The part closes the lower end of a machine frame's corner post, takes the levelling foot and carries the lower pivot of a glass door. A cell has eight such posts, left-handed and right-handed corners alike: 96 a year.

Measured from the post's axis:
- The post is a square steel tube, 120 mm outside with a 5 mm wall. The part is welded under it.
- The foot's M24 spindle screws in on the axis.
- The door pin's axis lies 80 mm along the door opening and 49 mm outward. The pin screws in from below until its head seats. Its M16 thread and relief take 14.5 mm and mustn't stand out on top.
- The door's bush, with a collar 28 mm across, turns on the upper face.

Loads: 6.6 kN up through the foot when the frame rocks on two feet; 500 N down from the door. The floor is damp at times from wiping.

The pin's 14.5 mm of thread and relief call for 15 mm plate. The foot's load agrees: taken as a strip across the tube, 6,600 N × 110 / 4 over a modulus of 3,450 mm³ gives 53 MPa, well below the 235 MPa of S235.

The outline is a square of 116 mm with one ear. Its edges lie 2 mm inside the post's faces, which leaves a ledge for the weld. The ear is 36 mm wide and reaches 20 mm beyond the pin's axis, so the bush's collar lies fully on steel. The door's 500 N, 20 mm outside the post, bend the ear with only about 7 MPa.

Both threads go right through, so the same plate turned over serves the opposite hand.

It is plasma-cut, with corners rounded to 8 mm. M24 and M16 are tapped after welding, since heat would distort them. Paint then protects the plate with its frame.

The part in OpenSCAD (millimetres):

```openscad
// Foot plate.

$fn = 96;

MODULE_W = 2200;
DEPTH = 1600;
FRAME_TUBE_W = 120;
POST_X = (MODULE_W - FRAME_TUBE_W) / 2;
POST_Y = (DEPTH - FRAME_TUBE_W) / 2;
OPENING_W = MODULE_W - 2 * FRAME_TUBE_W;
FOOT_PLATE_T = 15;
FOOT_THREAD = 24;
PIVOT_X = OPENING_W / 2 - 20;
PIVOT_Y = 789;
PIVOT_THREAD = 16;
eps = 0.1;

// [at, d]
FOOT_PLATE_BORES = [
    [[0, 0], FOOT_THREAD],
    [[POST_X - PIVOT_X, POST_Y - PIVOT_Y], PIVOT_THREAD]
];

// Takes the holes out of the part.
module drill(bores) {
    difference() {
        children();
        for (bore = bores)
            translate(bore[0])
                cylinder(d = bore[1], h = FOOT_PLATE_T + 2 * eps, center = true);
    }
}

// Rounds the outer corners, then the inner ones.
module rounded(radius) {
    offset(r = -radius) offset(delta = radius)
        offset(r = radius) offset(delta = -radius)
            children();
}

module foot_plate_outline() {
    half = FRAME_TUBE_W / 2 - 2;
    x = FOOT_PLATE_BORES[1][0][0];
    y = FOOT_PLATE_BORES[1][0][1];
    rounded(8)
        polygon([
            [-half, -half],
            [half - 18, -half],
            [half - 8, y - 18],
            [x + 20, y - 18],
            [x + 20, y + 18],
            [half, y + 18],
            [half, half],
            [-half, half]
        ]);
}

module plate() {
    drill(FOOT_PLATE_BORES)
        linear_extrude(height = FOOT_PLATE_T, center = true)
            foot_plate_outline();
}

plate();
```
